Between a robot's elbow joint and its forearm tube sits a right-angled housing that also turns the cables from one into the other. Its datum is the centre of the face toward the elbow, on the joint's axis. The joint's flange has a Ø150 spigot that stands 7 mm into this face, and eight M8 screws on Ø128, from 22.5°; cables come out along its axis. Six M10 cap screws on Ø72 hold the flange to the joint. They are driven from the rear, through this housing, once it sits on the flange, and their heads stay inside it.

The tube's axis crosses 127 mm behind the datum. Its Ø117.94 spigot, 42 mm long, starts 125 mm from the joint's axis and has eight radial M6 threads, 20 mm from its shoulder, at 22.5° and every 45° on. A removable Ø186 cap with four M4 screws on Ø173, from 45°, gives access to the cables from the rear, no more than 230 mm behind the datum. The joint peaks at 800 N m. The arm works in carton dust and gets knocked; 150 a year.

The load turns a corner here while cables run through the middle, so I cast a hollow T in A356. Sand suits 150 a year, and one core forms the whole inside. The general wall is 7 mm.

The front rim is 30 mm deep with a Ø100 bore for the cables and the M10 heads, which reach out to Ø88. Its M8 threads are blind, 17.5 mm deep. At 800 N m each screw must hold 800 / 0.064 / 8 = 1.6 kN by friction.

The neck is Ø156 round a 118 mm bore, which leaves 19 mm of wall for countersunk M6 heads. The spigot is bonded as well as screwed. Even the full 800 N m would press on it with only about 12 MPa on average: 28.6 kN on 118 x 21 mm. A 10 mm chamfer brings the neck down toward the tube.

The barrel ends 209 mm behind the datum, 4 mm past the neck's side. Its rear opening of Ø162 lets a long key reach the M10 screws and a hand guide the cables round the corner, and the 12 mm rim takes the cap's screws.

The part in CadQuery (millimetres):

```python
"""Forearm root."""

import cadquery as cq

SEAM, WALL, RIM = 3, 7, 12
CAP_T = 14
CAP_SCREW_IN = 6.5
CLAMP_POCKET = (16, 4, 6)  # cast into the seats for the mill's clamps: width, reach and depth
LEAD_IN = 0.8
PLAY = 0.06


class ELBOW:
    hub = 150
    out_z = 10
    rim_bolts = (128, 8, 8)
    rim_bore = 100
    rim_t = 30


class FOREARM_NECK:
    d = 156
    bore = 118
    depth = 42
    out = 125
    edge = 10
    screws = (20, 8, 6)


class FOREARM_ROOT:
    d = 186
    length = 209
    neck_at = 127
    neck = FOREARM_NECK
    on = ELBOW


PITCH = {4: 0.7, 8: 1.25}
CLEARANCE = {6: 6.6}
SUNK_HEAD = 2.24


def neck_of(h):
    """The mouth of a housing's neck, z pointing out of it."""
    return cq.Plane(origin=(h.neck.out, 0, -h.neck_at), xDir=(0, 0, 1), normal=(1, 0, 0))


def recess_depth(size):
    return size.out_z - SEAM


def housing_skin(h):
    """The outside of a T-housing."""
    n = h.neck
    barrel = cq.Workplane("XY").circle(h.d / 2).extrude(-h.length)
    neck = cq.Workplane(neck_of(h)).circle(n.d / 2).extrude(-n.out).faces(">X").edges().chamfer(n.edge)
    return barrel.union(neck)


def clamp_pockets(d, seat):
    width, reach, depth = CLAMP_POCKET
    return (
        cq.Workplane("XY", origin=(0, 0, -seat))
        .polarArray(d / 2 + reach - width / 2, 0, 360, 4)
        .circle(width / 2)
        .extrude(-depth)
    )


def housing_core(h, reach=12):
    """The room inside a T-housing, reaching out of its rear mouth."""
    n, neck = h.neck, neck_of(h)
    front, rear = -h.on.rim_t, CAP_T - h.length
    between = cq.Workplane("XY", origin=(0, 0, rear + 2)).rect(2 * h.d, 2 * h.d).extrude(front - rear - 4)
    barrel = cq.Workplane("XY", origin=(0, 0, rear)).circle(h.d / 2 - WALL).extrude(front - rear)
    neck_rim = cq.Workplane(neck).workplane(offset=1).circle((n.d - WALL) / 2).extrude(-n.depth - 1)
    rear_mouth = (
        cq.Workplane("XY", origin=(0, 0, -h.length - reach))
        .circle(h.d / 2 - RIM)
        .extrude(CAP_T + 1 + reach)
    )
    front_mouth = cq.Workplane("XY").circle(h.on.rim_bore / 2).extrude(-h.on.rim_t - 1)
    return (
        cq.Workplane(neck)
        .circle(n.d / 2 - WALL)
        .extrude(-n.out)
        .intersect(between)
        .union(barrel)
        .cut(neck_rim)
        .union(rear_mouth)
        .union(front_mouth)
        .union(clamp_pockets(h.on.rim_bore, recess_depth(h.on)))
    )


def bore(d, depth, plane):
    r = d / 2
    return (
        cq.Workplane(plane)
        .transformed(rotate=(90, 0, 0))
        .polyline([(0, 0), (r + LEAD_IN, 0), (r, -LEAD_IN), (r, -depth), (0, -depth)])
        .close()
        .revolve(360, (0, 0), (0, 1))
    )


def tapped(plane, pcd, count, m, depth):
    """A circle of blind threaded holes, each with its deeper tapping drill."""
    pitch = PITCH[m]
    threads = cq.Workplane(plane).polarArray(pcd / 2, 180 / count, 360, count).circle(m / 2).extrude(-depth)
    drills = (
        cq.Workplane(plane)
        .polarArray(pcd / 2, 180 / count, 360, count)
        .circle((m - pitch) / 2)
        .extrude(-depth - 2 * pitch)
    )
    return threads.union(drills)


def rear_of(h):
    return cq.Plane(origin=(0, 0, -h.length), xDir=(1, 0, 0), normal=(0, 0, -1))


def neck_screws(n, neck):
    """Countersunk holes that run radially into the neck."""
    z, count, m = n.screws
    depth = (n.d - n.bore) / 2 + 1
    r, head = CLEARANCE[m] / 2, SUNK_HEAD * m / 2
    screw = (
        cq.Workplane("XY")
        .polyline([(-depth, 0), (-depth, r), (r - head, r), (1, head + 1), (1, 0)])
        .close()
        .revolve(360, (0, 0), (1, 0))
        .val()
    )
    return (
        cq.Workplane(neck)
        .workplane(offset=-z)
        .polarArray(n.d / 2, 180 / count, 360, count)
        .eachpoint(lambda place: screw.moved(place), useLocalCoordinates=True)
    )


h = FOREARM_ROOT

n, neck = h.neck, neck_of(h)
seat = cq.Plane(origin=(0, 0, -recess_depth(h.on)), xDir=(1, 0, 0), normal=(0, 0, 1))
pcd, count, m = h.on.rim_bolts

housing = (
    housing_skin(h)
    .cut(housing_core(h))
    .cut(bore(h.on.hub + PLAY, recess_depth(h.on), cq.Plane.XY()))
    .cut(tapped(seat, pcd, count, m, 2 * m + 1.5))
    .cut(tapped(rear_of(h), h.d - 2 * CAP_SCREW_IN, 4, 4, 8))
    .cut(bore(n.bore, n.depth + 1, neck))
    .cut(neck_screws(n, neck))
)

result = housing
```
